Design the arm that carries one rotor of a small quadcopter and folds against its body. Datum: the rotor axis at the arm's top face, x outward, z up. It turns on a post, 4.2 mm at its foot, at (-68.5, -2.8), in a slot from z -8.5 to -1.1; above that a 6.5 mm socket can steady it up to z 2.1. A 7 x 16 mm motor lies at z -5 from x -8.6 inward and sheds 1.4 W. It drives a gear of 6.95 mm radius, whose shaft runs in a flanged bush, 3 mm across and 2 mm long, with its thrust face at z 0.5. A cover closes the underside with 1.4 mm screws at (0, ±9) and (-45, 0). A spring ring, 9.5 mm across, hangs under the root on two 1 mm pegs 8.35 mm apart. Two 0.6 mm leads must leave at the hinge. Lift reaches 0.39 N, and 1 m falls occur. 200,000 are needed yearly.

Motor, gear and leads all go in from one side, so the arm is an ABS moulding open from below: a channel 9.7 mm wide and 10 mm deep with 1 mm walls. The cover later closes it into a box.

The slot is only 7.4 mm high, so the beam ramps down to an eye 5.8 mm thick. A 6.3 mm tube runs through the eye from z -7.9 to 1.7. That gives a 9.6 mm bearing on the post, and its top reaches the socket above.

Two cradles with a 6.9 mm seat pinch the 7 mm motor. Above it and just behind it, eight holes of about 2.1 mm let in the rotor's wash to carry off the heat. Three arc slots open the pod's roof.

The bush presses into a 2.96 mm bore. A rib across the eye takes the ring's pegs, and a 1.7 mm notch in the eye's wall lets the leads out beside the hinge.

The model, in FreeCAD:

```python
"""Rear left arm. Across the arm, its outer side is +y, which faces away from the body when folded."""

import math
import FreeCAD as App
import Part
from FreeCAD import Vector

WALL = 1.0
DRAFT, ROUND_DRAFT = 0.6, 1.2  # degrees, on flat and on round walls
SMALL, LARGE = 1.4, 1.7  # tapping screws
PILOT = {SMALL: 1.1, LARGE: 1.35}
COLLAR = (5.5, 0.4)  # under the head of a hinge screw: across, thick
REAR = dict(x=20, y=29.5, top=12.5, length=68.5, bearing=23.5, travel=-109.5, teeth=12, hand=1)
ARM_HALF, ARM_DEPTH, CRANK = 4.85, 10, 2.8
STEP_OUT, STEP_IN, NECK_OUT, NECK_IN = -56.5, -51.5, -62, -57  # the slanted step and the corners of the crank
TWIST = (0.3, -1.1)  # the top's inner and outer edge at the step
EYE_R, EYE_TOP, EYE_BOTTOM, EYE_ROOF = 5.8, -1.3, -7.1, -2.8
PIVOT_D, PIVOT_FOOT, PIVOT_TOP = 6.3, -7.9, 1.7  # tube through the eye
HINGE_POST_D = 4.2
HINGE_PLAY = 0.2
LEAD_NOTCH = (205, 1.7, -3.8)  # the motor leads leave the eye on its inner side: bearing, width, top
RETAINER_T, RETAINER_R, PEG_D, PEG_L, PEG_FREE = 0.8, (3.6, 4.75), 1, 2.7, 0.7  # spring ring, free in the eye but for its two pegs
VENT_D, VENT_FIRST, VENT_PITCH, VENT_ROWS = 2.1, -13.3, 4.6, 4.6
POD_R, POD_TOP, POD_BAND, POD_BORE_R, POD_SEAM = 8.5, 2.8, -1, 7.4, -5.2
POD_LEDGE, POD_SHOULDER = 0.2, 1.5  # the band stands this far inside the wall below it
POD_SLOT_R, POD_SLOT_W, POD_SLOT_ARC = 5.9, 1.1, 50
EAR_Y, EAR_R = 9, 1.75
BEAK_X, TONGUE_W = 10.4, 3.2
COVER_SCREW_X = -45
COVER_SEAT = -8.7
CRADLES, CRADLE_GRIP = (-10.9, -20.2), 0.1
MOTOR_D = 7
MOTOR_L = 16
MOTOR_X = -8.6
MOTOR_Z = -5
SHAFT_D = 1.5
BUSH_D = 3
BUSH_L = 2
BUSH_FLANGE = (4, 0.4)
UPPER_BUSH_Z = 0.5

OUTWARD = App.Placement(Vector(0, 0, 0), App.Rotation(Vector(1, 1, 1), 120))  # sketches (y, z), drawn along +x


def tan(degrees):
    return math.tan(math.radians(degrees))


def polar(r, degrees, about=(0, 0)):
    return (about[0] + r * math.cos(math.radians(degrees)), about[1] + r * math.sin(math.radians(degrees)))


def both_sides(half):
    """A symmetric outline from the half on the positive side of its first axis, listed from end to end."""
    return [*half, *[(-p[0], *p[1:]) for p in half[::-1]]]


def oblong(x0, x1, y0, y1):
    return [(x0, y0), (x1, y0), (x1, y1), (x0, y1)]


def outline(corners, z=0.0, inset=0.0):
    """A wire at height z through corners (x, y) or (x, y, radius), drawn inward by inset."""
    if sum(a[0] * b[1] - b[0] * a[1] for a, b in zip(corners, [*corners[1:], corners[0]])) < 0:
        corners = corners[::-1]
    spots, bends = [Vector(c[0], c[1], z) for c in corners], []
    for k, here in enumerate(spots):
        come, go = (here - spots[k - 1]).normalize(), (spots[(k + 1) % len(spots)] - here).normalize()
        turn = math.atan2(come.cross(go).z, come.dot(go))
        left = Vector(-come.y - go.y, come.x + go.x, 0).normalize()
        here = here + left * (inset / math.cos(turn / 2))
        if len(corners[k]) > 2 and corners[k][2]:
            r = max(corners[k][2] - math.copysign(1, turn) * inset, 0.2)
            run = r * math.tan(abs(turn) / 2)
            bends.append([here - come * run, here + left * math.copysign(r / math.cos(turn / 2) - r, turn), here + go * run])
        else:
            bends.append([here])
    edges = []
    for bend, after in zip(bends, [*bends[1:], bends[0]]):
        if len(bend) > 1:
            edges.append(Part.Arc(*bend).toShape())
        edges.append(Part.LineSegment(bend[-1], after[0]).toShape())
    return Part.Wire(edges)


def block(corners, z0, z1, draft=0.0, inset=0.0, plane=App.Placement()):
    """An outline drawn from z0 to z1, narrowing by draft on the way."""
    start = outline(corners, z0, inset)
    if draft:
        solid = Part.makeLoft([start, outline(corners, z1, inset + abs(z1 - z0) * tan(draft))], True, True)
    else:
        solid = Part.Face(start).extrude(Vector(0, 0, z1 - z0))
    return solid.transformed(plane.toMatrix())


def across(profile, x0, x1):
    """A side profile (y, z) drawn along x."""
    return block(profile, x0, x1, plane=OUTWARD)


def boss(places, d, z0, z1, draft=ROUND_DRAFT):
    """Round bosses of diameter d at z0, narrowing by draft toward z1."""
    high, way = abs(z1 - z0), Vector(0, 0, math.copysign(1, z1 - z0))
    if draft and high > 3:
        return [Part.makeCone(d / 2, d / 2 - high * tan(draft), high, Vector(p[0], p[1], z0), way) for p in places]
    return [Part.makeCylinder(d / 2, high, Vector(p[0], p[1], z0), way) for p in places]


def bore(part, places, d, z0, z1, draft=0.0):
    """The part with holes of diameter d at their mouth z0."""
    return part.cut(boss(places, d, z0, z1, draft))


def lead_in(part, places, d, z, way, size=0.3):
    """The part with a chamfer at the mouth z of holes that run in the direction way."""
    return part.cut([Part.makeCone(d / 2 + size, d / 2 - 0.1, size + 0.1, Vector(p[0], p[1], z), Vector(0, 0, way)) for p in places])


def turned(profile):
    """A profile (r, z) revolved about z, with its seam on the beam's side."""
    face = Part.Face(outline(profile))
    face.rotate(Vector(0, 0, 0), Vector(0, 1, 1), 180)
    return face.revolve(Vector(0, 0, 0), Vector(0, 0, 1), 360)


def sector(r0, r1, a0, a1, z):
    """A face at height z between two radii and two bearings."""
    arcs = [[Vector(*polar(r, a), z) for a in (a0, (a0 + a1) / 2, a1)] for r in (r0, r1)]
    return Part.Face(Part.Wire([
        Part.LineSegment(arcs[0][0], arcs[1][0]).toShape(),
        Part.Arc(*arcs[1]).toShape(),
        Part.LineSegment(arcs[1][2], arcs[0][2]).toShape(),
        Part.Arc(*arcs[0][::-1]).toShape(),
    ]))


def slot(x, y, z, separation, width):
    """A wire with round ends, long in x, about (x, y)."""
    x0, x1, r = x - separation / 2, x + separation / 2, width / 2
    return Part.Wire([
        Part.LineSegment(Vector(x0, y - r, z), Vector(x1, y - r, z)).toShape(),
        Part.Arc(Vector(x1, y - r, z), Vector(x1 + r, y, z), Vector(x1, y + r, z)).toShape(),
        Part.LineSegment(Vector(x1, y + r, z), Vector(x0, y + r, z)).toShape(),
        Part.Arc(Vector(x0, y + r, z), Vector(x0 - r, y, z), Vector(x0, y - r, z)).toShape(),
    ])


def crank_corners(length, r):
    """The crank's outer and inner corner, and where its facets meet a circle r about the hinge."""
    hinge, out = (-length, -CRANK), []
    for corner, way in (((NECK_OUT, ARM_HALF), 1), ((NECK_IN, -ARM_HALF), -1)):
        dx, dy = corner[0] - hinge[0], corner[1] - hinge[1]
        out += [corner, polar(r, math.degrees(math.atan2(dy, dx) + way * math.acos(r / math.hypot(dx, dy))), hinge)]
    return out


def arm_plan(length):
    out, out_eye, inner, inner_eye = crank_corners(length, EYE_R - 0.1)
    return [(0, -ARM_HALF), (0, ARM_HALF), out, out_eye, inner_eye, inner]


def behind_step(shift):
    run = (STEP_OUT - STEP_IN) / ARM_HALF / 2
    return [(-90, -12), ((STEP_IN + STEP_OUT) / 2 - 12 * run + shift, -12), ((STEP_IN + STEP_OUT) / 2 + 12 * run + shift, 12), (-90, 12)]


def above_arm(drop):
    """What lies over the arm's top, which is level at the pod and leans outward at the step."""
    mean, lean = sum(TWIST) / 2, (TWIST[1] - TWIST[0]) / ARM_HALF / 2
    rows = [outline([(-12, f * (mean - 12 * lean) - drop), (12, f * (mean + 12 * lean) - drop), (12, 6), (-12, 6)], x)
            for x, f in ((1, -0.15), (STEP_OUT - 1, 1))]
    return Part.makeLoft(rows, True, True).transformed(OUTWARD.toMatrix())


def arm_body(length, wall=0.0):
    """Beam, crank and eye as one solid, or what lies wall inside them."""
    low = -ARM_DEPTH - wall
    body = block(arm_plan(length), low, 1, draft=DRAFT, inset=wall)
    body = body.fuse(boss([(-length, -CRANK)], 2 * (EYE_R + 0.05 - 0.9 * wall), low, 1)).removeSplitter()
    body = body.cut(above_arm(wall))
    foot = EYE_TOP + wall * (EYE_ROOF - EYE_TOP)
    ramp = Part.makeLoft([outline(behind_step(0.2 * wall + rise), foot + rise) for rise in (0, 5)], True, True)  # ramp down to the eye
    return body.cut(ramp)


def under_arm():
    """All that lies below the arm's rim: the gap under the root and the place of the cover."""
    under = Part.makeLoft([outline(behind_step(shift), z) for z, shift in ((-ARM_DEPTH - 0.5, 1.5), (EYE_BOTTOM, 0))], True, True)
    return under.fuse([
        block(oblong(-EAR_R - 0.05, 20, -20, 20), -ARM_DEPTH - 0.5, POD_SEAM, draft=DRAFT),
        block(oblong(-POD_R - 1, 0, -ARM_HALF + WALL + 0.02, ARM_HALF - WALL - 0.02), -ARM_DEPTH - 0.5, -ARM_DEPTH + WALL),
        block(oblong(-100, 30, -30, 30), -30, -ARM_DEPTH),
    ]).removeSplitter()


def retainer_pegs(about=(0, 0)):
    return [polar(sum(RETAINER_R) / 2, bearing, about) for bearing in (0, 180)]


def lead_notch(length):
    """The way out of the eye for the motor leads; the retainer keeps them up in it."""
    bearing, wide, top = LEAD_NOTCH
    plane = App.Placement(Vector(-length, -CRANK, 0), App.Rotation(Vector(0, 0, 1), bearing))
    return block(oblong(EYE_R - 1.6, EYE_R + 1, -wide / 2, wide / 2), EYE_BOTTOM - 0.5, top, draft=ROUND_DRAFT, plane=plane)


def vents():
    return [VENT_FIRST - k * VENT_PITCH for k in range(4)]


def arm(length):
    """Eye, crank, beam and the top of the gear pod, open from below; the motor lies under the vents."""
    hinge, ears, roof = (-length, -CRANK), [(0, EAR_Y), (0, -EAR_Y)], POD_TOP - WALL
    ledge = EYE_BOTTOM + RETAINER_T + PEG_FREE
    seat = UPPER_BUSH_Z + BUSH_FLANGE[1]

    # all of the inside
    room = arm_body(length, WALL)
    room = room.cut(block(oblong(MOTOR_X, 2, -9, 9), -20, 2))
    for x in CRADLES:
        room = room.cut(block(oblong(x - 0.5, x + 0.5, -9, 9), MOTOR_Z - 1.5, 2, draft=-DRAFT))
    grip = (MOTOR_D - CRADLE_GRIP) / 2  # the cradles reach past the motor's middle and grip it
    motor = Part.makeCylinder(grip, MOTOR_L + 0.1, Vector(MOTOR_X, 0, MOTOR_Z), Vector(-1, 0, 0))
    room = room.fuse(motor).removeSplitter()
    room = room.fuse(across(both_sides([(grip, MOTOR_Z), (grip + 0.02, MOTOR_Z - 1), (grip + 0.3, MOTOR_Z - 1.6)]),
                            MOTOR_X, MOTOR_X - MOTOR_L - 0.1)).removeSplitter()
    room = room.cut(block(oblong(MOTOR_X - MOTOR_L - 1.1, MOTOR_X - MOTOR_L - 0.1, -9, 9), MOTOR_Z + 1.6, 2))
    room = room.cut(boss([(COVER_SCREW_X, 0)], 3.1, COVER_SEAT + 1, 1, -ROUND_DRAFT))
    # a rib across the eye takes the retainer's pegs
    rib = Part.makeLoft([slot(hinge[0] - 1, hinge[1], ledge + rise, sum(RETAINER_R) + 2, PEG_D + 1.6 + 2 * rise * tan(DRAFT))
                         for rise in (0, 6)], True, True)
    room = room.cut(rib)
    room = room.fuse(turned([
        (0, -ARM_DEPTH - 1), (POD_BORE_R + 0.2, -ARM_DEPTH - 1), (POD_BORE_R - 0.07, roof - 0.6), (POD_BORE_R - 0.6, roof), (2.6, roof), (2.5, seat),
        (BUSH_D / 2 + 0.15, seat),
        (BUSH_D / 2 - 0.02, seat + 0.2), (BUSH_D / 2 - 0.02, UPPER_BUSH_Z + BUSH_L), (0, UPPER_BUSH_Z + BUSH_L)]))
    room = room.fuse(block(oblong(MOTOR_X - 0.5, -6, -1.9, 1.9), -ARM_DEPTH - 1, MOTOR_Z + 1.9, draft=DRAFT)).removeSplitter()

    part = arm_body(length)
    band = POD_R - POD_LEDGE
    part = part.fuse(turned([
        (0, -ARM_DEPTH), (POD_R + 0.2, -ARM_DEPTH), (POD_R, POD_BAND), (band, POD_BAND + 0.1), (band - 0.08, POD_TOP, POD_SHOULDER), (4.3, POD_TOP),
        (4, POD_TOP + 0.3), (2.6, POD_TOP + 0.3), (2.3, POD_TOP + 0.7), (0, POD_TOP + 0.7)])).removeSplitter()
    ear = boss([(-EAR_Y, 0)], 2 * EAR_R - 0.5, POD_SEAM, -0.3)[0]  # turned into place, so that its seam lies in the pod
    part = part.fuse([ear.rotated(Vector(0, 0, 0), Vector(0, 0, 1), turn) for turn in (-90, 90)]).removeSplitter()
    part = part.cut(room)
    part = part.cut(under_arm())
    part = part.fuse(block(oblong(POD_BORE_R + 0.15, BEAK_X - 0.9, -TONGUE_W / 2, TONGUE_W / 2), POD_SEAM - 2.4, POD_SEAM + 0.4))  # locates the cover
    # the pivot runs on the body's post over its whole length, and its top in the shell's socket
    part = part.fuse(boss([hinge], PIVOT_D, EYE_TOP, PIVOT_TOP - 0.5, 0))
    part = part.fuse(Part.makeCone(PIVOT_D / 2, COLLAR[0] / 2, 0.5, Vector(*hinge, PIVOT_TOP - 0.5)))
    part = part.fuse(boss([hinge], PIVOT_D, PIVOT_FOOT, EYE_ROOF + 0.5, -ROUND_DRAFT)).removeSplitter()
    part = bore(part, [hinge], HINGE_POST_D + HINGE_PLAY, PIVOT_FOOT, PIVOT_TOP, ROUND_DRAFT)
    part = lead_in(part, [hinge], HINGE_POST_D + HINGE_PLAY, PIVOT_FOOT, 1)
    part = bore(part, retainer_pegs(hinge), PEG_D, ledge, EYE_BOTTOM + RETAINER_T + PEG_L)
    part = part.cut(lead_notch(length))
    part = bore(part, [(0, 0)], SHAFT_D + 0.9, 0, POD_TOP + 1)
    part = bore(part, ears, PILOT[SMALL], POD_SEAM, -1.2, ROUND_DRAFT)
    part = bore(part, [(COVER_SCREW_X, 0)], PILOT[SMALL], COVER_SEAT + 1, COVER_SEAT + 5.7, ROUND_DRAFT)
    part = bore(part, [(x, s * VENT_ROWS / 2) for x in vents() for s in (1, -1)], VENT_D + 0.05, 1.2, -2, ROUND_DRAFT)
    for bearing in (0, 120, 240):
        part = part.cut(sector(POD_SLOT_R - POD_SLOT_W / 2, POD_SLOT_R + POD_SLOT_W / 2,
                               bearing - POD_SLOT_ARC / 2, bearing + POD_SLOT_ARC / 2, roof - 0.5).extrude(Vector(0, 0, 2)))
    return part.removeSplitter()


result = arm(REAR['length'])
Part.show(result)
```
